A forward camera looks out at the right upper corner of a drone's nose, and it needs a dark surround that carries its window and shades it.

Datum: aircraft centreline, x to the right as seen from ahead, y aft, z up. The lens axis is at x 57, z 113, pointing forward. The lens is 14 mm across with its front at y -168; its 16 mm square body starts at y -154. The window is a glass disc 16 x 1 mm, its outer face at y -170.

The surround is bonded to the nose shell's outer skin, whose half-width grows from 47.5 at y -171 to about 65 at y -150. The shell has an opening 28 wide and 21 high about x 61, z 113. An air inlet lies below and outboard; keep its inner edge free from (52, 54) to (59, 72) in x and z.

The camera comes in from behind and is held elsewhere. Rain, sun, -20 to 50 C. 300 a year.

The skin falls away steeply behind a flat front face, so this piece is a wedge, more than 15 mm deep toward its outer edge. Moulded solid, that would sink, and a cored version needs a tool for 300 pieces. Printed in PA12 powder it needs neither, and dark paint keeps stray light down.

The front face lies at y -172. A shallow hood, 1.5 mm deep with 30° flanks, surrounds the lens. Behind it a 16.2 mm seat takes the glass, and a 14.6 mm bore gives the lens 0.3 mm all round, so the camera doesn't touch the surround as long as the two are centred. An 18.4 mm spigot backs the glass and enters the shell's opening. It has 1.3 mm of play there above and below, and more outboard, so it can't centre the bore to 0.3 mm. The surround is therefore bonded with the camera in place and three 0.25 mm shims round the lens, which are drawn out forward before the glass goes in. From y -160 aft a 19 x 20 mm pocket clears the camera's body.

The back is the shell's own surface, which gives a wide bond above and below the opening. Inboard of the lens the opening's edge, at x 46.9, lies close to the snout, the narrow part of the nose ahead of y -171. An inner edge that curved down to x 47.5 would stop up to 0.3 mm short of the opening's edge below z 108 and let rain in, so the outline runs on into the snout and the shell's surface trims it. The surround then laps the opening's edge by 0.7 mm at the least, and meets the last 1 mm of the snout's side. That is still a narrow bond, so a bead of the adhesive fills it from z 102 to 124. Where this edge touches the snout before the shims are in, it is filed. Below, the outline narrows to a point and leaves that edge of the air inlet free. The longest sharp edge is blunted by 0.4 mm so that it doesn't chip.

CAD program (FreeCAD, mm):

```python
"""Right bezel."""

import math

import FreeCAD as App
import Part
from FreeCAD import Vector

DRAFT = 0.7
FEATHER_R = 0.3
SEAM_Y = -36
SNOUT_ROWS = ((-187.5, 36, 143.5, 0.55, 0), (-187, 41.5, 146.5, 0.55, 0), (-180, 46, 148.5, 0.56, 0), (-171, 47.5, 152, 0.57, 0))
HEAD_ROWS = (SNOUT_ROWS[-1], (-164, 60, 154.5, 0.72, 0), (-150, 72, 157.5, 0.8, 0), (-125, 73, 158, 0.8, 0), (SEAM_Y, 74.5, 159.5, 0.8, -DRAFT))
SKIRT_Z = 13
SHOULDER_Z = 107
EYE_X = 57
EYE_Z = 113
EYE_Y = -172
LENS_D = 14
LENS_L = 14
CAMERA_W = 16
GLASS_D = 16


def sin(degrees):
    return math.sin(math.radians(degrees))


def cos(degrees):
    return math.cos(math.radians(degrees))


def tan(degrees):
    return math.tan(math.radians(degrees))


def line(start, end):
    return Part.LineSegment(start, end).toShape()


def bezier(*poles):
    curve = Part.BezierCurve()
    curve.setPoles(list(poles))
    return curve.toShape()


def peg(d, length, y):
    """A round boss or core pin on the eye's axis, from y aft."""
    return Part.makeCylinder(d / 2, length, Vector(EYE_X, y, EYE_Z), Vector(0, 1, 0))


def rounded_rectangle(width, height, radius, x, y, z):
    """An upright rectangle with round corners, centred on a point."""
    turns = []
    for k, (i, j) in enumerate(((1, 1), (-1, 1), (-1, -1), (1, -1))):
        centre = Vector(x + i * (width / 2 - radius), y, z + j * (height / 2 - radius))
        turns.append([centre + Vector(radius * cos(a), 0, radius * sin(a)) for a in (90 * k, 90 * k + 45, 90 * k + 90)])
    edges = []
    for turn, following in zip(turns, turns[1:] + turns[:1]):
        edges += [Part.Arc(*turn).toShape(), line(turn[2], following[0])]
    return Part.Wire(edges)


def blend(rows, t):
    """The row at t on the smooth curve that control rows span."""
    while len(rows) > 1:
        rows = [[a + (b - a) * t for a, b in zip(p, q)] for p, q in zip(rows, rows[1:])]
    return rows[0]


def even(rows, count):
    """So many rows, at even steps along that curve."""
    fine = [blend(rows, k / 200) for k in range(201)]
    run = [0]
    for a, b in zip(fine, fine[1:]):
        run.append(run[-1] + math.dist(a[:3], b[:3]))
    return [min(zip(run, fine), key=lambda step: abs(step[0] - run[-1] * k / (count - 1)))[1] for k in range(count)]


def arch(y, half, top, full, lean):
    """A cover's section: upright sides with draft, and a crown that is round at a fullness of 0.55 and square at 1."""
    def width(z):
        return half - (z - SKIRT_Z) * tan(DRAFT)

    def at(x, z):
        return Vector(x, y - z * sin(lean), z * cos(lean))

    knee = SHOULDER_Z + full * (top - SHOULDER_Z)
    foot, shoulder = width(SKIRT_Z), width(SHOULDER_Z)
    return Part.Wire([
        line(at(foot, SKIRT_Z), at(shoulder, SHOULDER_Z)),
        bezier(at(shoulder, SHOULDER_Z), at(width(knee), knee), at(full * shoulder, top), at(0, top)),
        bezier(at(0, top), at(-full * shoulder, top), at(-width(knee), knee), at(-shoulder, SHOULDER_Z)),
        line(at(-shoulder, SHOULDER_Z), at(-foot, SKIRT_Z)),
        line(at(-foot, SKIRT_Z), at(foot, SKIRT_Z)),
    ])


def lofted(rows):
    return Part.makeLoft([arch(*row) for row in even(rows, 14)], True, False, False, 8)


def nose_skin():
    return lofted(SNOUT_ROWS).fuse(lofted(HEAD_ROWS))


def bezel_outline(y, outer):
    """The eye's outline at y: it narrows to a point below, and its inner edge runs on into the snout, which trims it."""
    def at(x, z):
        return Vector(x, y, z)

    return Part.Wire([
        bezier(at(39, 128), at(47, 118), at(45.5, 106), at(45.5, 96)),
        line(at(45.5, 96), at(47.5, 54)),
        line(at(47.5, 54), at(outer - 2, 97)),
        bezier(at(outer - 2, 97), at(outer, 100.5), at(outer, 104), at(outer, 108)),
        line(at(outer, 108), at(outer, 121)),
        bezier(at(outer, 121), at(outer, 126), at(outer - 3, 128), at(outer - 8, 128)),
        line(at(outer - 8, 128), at(39, 128)),
    ])


def make_right_bezel():
    bezel = Part.makeLoft([bezel_outline(EYE_Y, 73), bezel_outline(EYE_Y + 3, 75.5), bezel_outline(EYE_Y + 40, 70.5)], True, True)
    bezel = bezel.cut(nose_skin()).removeSplitter()

    # the long feather edge, which climbs aft along the head, is blunted
    feather = [e for e in bezel.Edges if e.BoundBox.YLength > 30 and e.BoundBox.ZLength > 30]
    bezel = bezel.makeFillet(FEATHER_R + 0.1, feather)

    # a spigot backs the glass all round, and enters the shell's window with play; shims round the lens centre it
    bezel = bezel.fuse(peg(GLASS_D + 2.4, LENS_L - 4, EYE_Y + 2)).removeSplitter()

    # room for the camera
    room = rounded_rectangle(CAMERA_W + 3, CAMERA_W + 4, 2, EYE_X, EYE_Y + 4 + LENS_L - 6, EYE_Z)
    bezel = bezel.cut(Part.Face(room).extrude(Vector(0, 50, 0)))

    # the hood round the lens
    depth = 1.5
    inset = depth * tan(30)
    hood = Part.makeLoft([
        rounded_rectangle(22.4, 23, 6, EYE_X + 1.8, EYE_Y, EYE_Z),
        rounded_rectangle(22.4 - 2 * inset, 23 - 2 * inset, 6 - inset, EYE_X + 1.8, EYE_Y + depth, EYE_Z),
    ], True, True)
    bezel = bezel.cut(hood)

    bezel = bezel.cut(peg(GLASS_D + 0.2, 3, EYE_Y))
    bezel = bezel.cut(peg(LENS_D + 0.6, 20, EYE_Y))
    return bezel.removeSplitter()


result = make_right_bezel()
Part.show(result)
```
